Last gear of a small wheel drive: it takes a 3:1 reduction from a 12-tooth pinion and turns the output shaft with up to 0.44 N m, reversing constantly. Module 0.5, 20°, centres 12 mm; the pinion is shifted out by half a module.

Distances run back from the face of the shaft's inner bush. The pinion spans 0.2 to 4.7 mm. Another gear turns on the same axis just behind ours and uses our rear face as its stop, at 3.6 mm, so nothing may protrude there. The shaft comes through the bush and steps down from 5.97 mm to a D seat: 5 mm across, its flat 1.8 mm from the axis. Its steel isn't hardened. Greased, 50,000 a year.

A 3:1 reduction from 12 teeth makes this a 36-tooth wheel, shifted in by half a module so that the centres stay 12 mm. I thin the teeth by 0.08 mm for play. It is 3.5 mm wide, which fills the room between bush and stop less 0.1 mm to run.

It is pressed from powder, sintered and hardened to 45 HRC. The D hole comes straight from the punch, so there is no key to fit. At 440 N mm the flat, bearing over 2.9 mm of length, sees a peak of 3 × 440/(1.735² × 2.9) = about 150 MPa.

Reversing would hammer a loose joint. The rear of the hole therefore opens in a cone from 5.4 to 6.4 mm, 0.6 mm deep. The shaft's end is riveted into it, which pulls the gear onto the shoulder and ends flush for the gear behind.

The part in FreeCAD (millimetres):

```python
"""Output gear. z = 0 is its rear face, 3.6 mm behind the bush's face, and z runs toward the bush."""

import FreeCAD as App
import Part
from FreeCAD import Vector
from math import acos, cos, degrees, pi, radians, sin, sqrt, tan


def polar(r, angle):
    return Vector(r * cos(radians(angle)), r * sin(radians(angle)), 0)


MODULE, PRESSURE_ANGLE, SHIFT, BACKLASH, TOPPING = 0.5, radians(20), 0.5, 0.08, 0.05
PINION = 12
WHEEL = 36
OUTPUT_FACE = 3.5
SEAT_D = 5
SEAT_FLAT = 1.8
RIVET_D, RIVET_ROOT_D, RIVET_T = 6.4, 5.4, 0.6  # the shaft's end is riveted into a recess in the gear, which takes up the 0.03 mm of play in the D seat


def spline(points):
    curve = Part.BSplineCurve()
    curve.interpolate(points)
    return curve.toShape()


def teeth(count):
    """Involute spur outline with round roots and a tooth on +x. Pinions are shifted out; wheels are shifted in, thinned and topped."""
    shift, thinning, topping = (SHIFT, 0, 0) if count == PINION else (-SHIFT, BACKLASH, TOPPING)
    step, pitch = 360 / count, MODULE * count / 2
    base, root, tip = pitch * cos(PRESSURE_ANGLE), pitch + MODULE * (shift - 1.25), pitch + MODULE * (shift + 1) - topping
    thickness = MODULE * (pi / 2 + 2 * shift * tan(PRESSURE_ANGLE)) - thinning
    involute = lambda angle: tan(angle) - angle
    radii = [base + (tip - base) * share for share in (0, 0.1, 0.3, 0.6, 1)]
    flank = [(r, degrees(thickness / 2 / pitch + involute(PRESSURE_ANGLE) - involute(acos(min(base / r, 1))))) for r in radii]
    edges = []
    for k in range(count):
        rise, fall = ([polar(r, k * step + side * half) for r, half in flank] for side in (-1, 1))
        edges += [
            spline(rise),
            Part.Arc(rise[-1], polar(tip, k * step), fall[-1]).toShape(),
            spline(fall[::-1]),
            Part.Arc(fall[0], polar(root, (k + 0.5) * step), polar(base, (k + 1) * step - flank[0][1])).toShape(),
        ]
    return Part.Face(Part.Wire(edges))


def gear_seat():
    """The D section on which the output gear sits."""
    half = sqrt((SEAT_D / 2) ** 2 - SEAT_FLAT**2)
    left, right = Vector(-half, -SEAT_FLAT, 0), Vector(half, -SEAT_FLAT, 0)
    arc = Part.Arc(left, Vector(0, SEAT_D / 2, 0), right).toShape()
    flat = Part.LineSegment(right, left).toShape()
    return Part.Face(Part.Wire([arc, flat]))


def rivet_head():
    return Part.makeCone(RIVET_D / 2, RIVET_ROOT_D / 2, RIVET_T)


wheel = (
    teeth(WHEEL)
    .extrude(Vector(0, 0, OUTPUT_FACE))
    .cut(gear_seat().extrude(Vector(0, 0, OUTPUT_FACE)))
    .cut(rivet_head())
)

result = wheel
Part.show(result)
```
